Where each of six folding arms meets a spraying drone's hub, its leads enter through a notch that spray must not get through.

Datum: the arm's axis, looking along it.

- The notch is 22 mm wide and runs from 12 mm below the axis to the plate that covers it, 25 mm above. Its wall is 12 mm thick.
- Two 5.5 mm power leads pass side by side, 3 mm left and right of centre and 1 mm below the axis. A 2 mm signal lead passes 4 mm above the axis.
- The leads already carry a plug of 21 × 10.5 mm when the seal is fitted.
- Folding the arm draws 10 to 13 mm of lead through.
- The seal has to come out again when an arm is changed.

180 are needed a year.

The leads are in place first and their plug is far larger than they are, so the seal must open to go round them. I cut it from 6 mm closed-cell EPDM foam sheet by laser, with a hole for each lead and a bare cut, about 0.2 mm wide, from each hole to the top edge.

Each hole is 0.5 mm smaller than its lead, so that the foam grips the lead all round. Two are of 5 mm, 4 mm left and right of centre and 1 mm below the axis, and one is of 1.5 mm on the centre line, 4 mm above the axis. A single 12 × 6 mm slot would take both power leads, but they fill only 47.5 of its 64.3 mm², and about 17 mm² would stay open to spray, mostly in the hollows between the two. The signal lead would lie in the slit above, and hold it open on either side of itself.

The power leads bend 1 mm outward, which leaves 3 mm of foam between their holes. Without the bend it would be 1 mm, which is too frail for leads that slide.

The seal is 24 mm wide for a 22 mm notch. The three cuts take up 0.6 mm of the extra 2 mm, and 1.4 mm is left to press them shut. It is also 0.5 mm too high, and the covering plate presses it down. Foam lets the leads slide when the arm folds. A bed of silicone seals the outer edges and can be cut to take the seal out.

The model, in OpenSCAD:

```openscad
// Notch seal. Seen along the arm, and drawn as it is cut. It is bedded in silicone, and the notch squeezes its cuts shut over the leads.

$fn = 96;

eps = 0.01;
GAP = 50;
NOTCH_W = 22;
NOTCH_Z = -12;
FOAM_T = 6;          // the sheet's thickness
SIDE_SQUEEZE = 1;    // the excess at each side
TOP_SQUEEZE = 0.5;   // and at the top
SEAL_CUT = 0.2;      // the width of the laser's cut
LEAD_HOLES = [[-4, -1, 5], [4, -1, 5], [0, 4, 1.5]];  // across, up, and a diameter 0.5 under the lead's

low = NOTCH_Z;
high = GAP / 2 + TOP_SQUEEZE;
width = NOTCH_W + 2 * SIDE_SQUEEZE;

module lead_hole(d, cut) {
    circle(d = d);
    // the cut, from the hole to the top edge
    translate([-SEAL_CUT / 2, 0])
        square([SEAL_CUT, cut + eps]);
}

linear_extrude(FOAM_T)
    difference() {
        translate([-width / 2, low])
            square([width, high - low]);
        for (h = LEAD_HOLES)
            translate([h[0], h[1]])
                lead_hole(h[2], high - h[1]);
    }
```
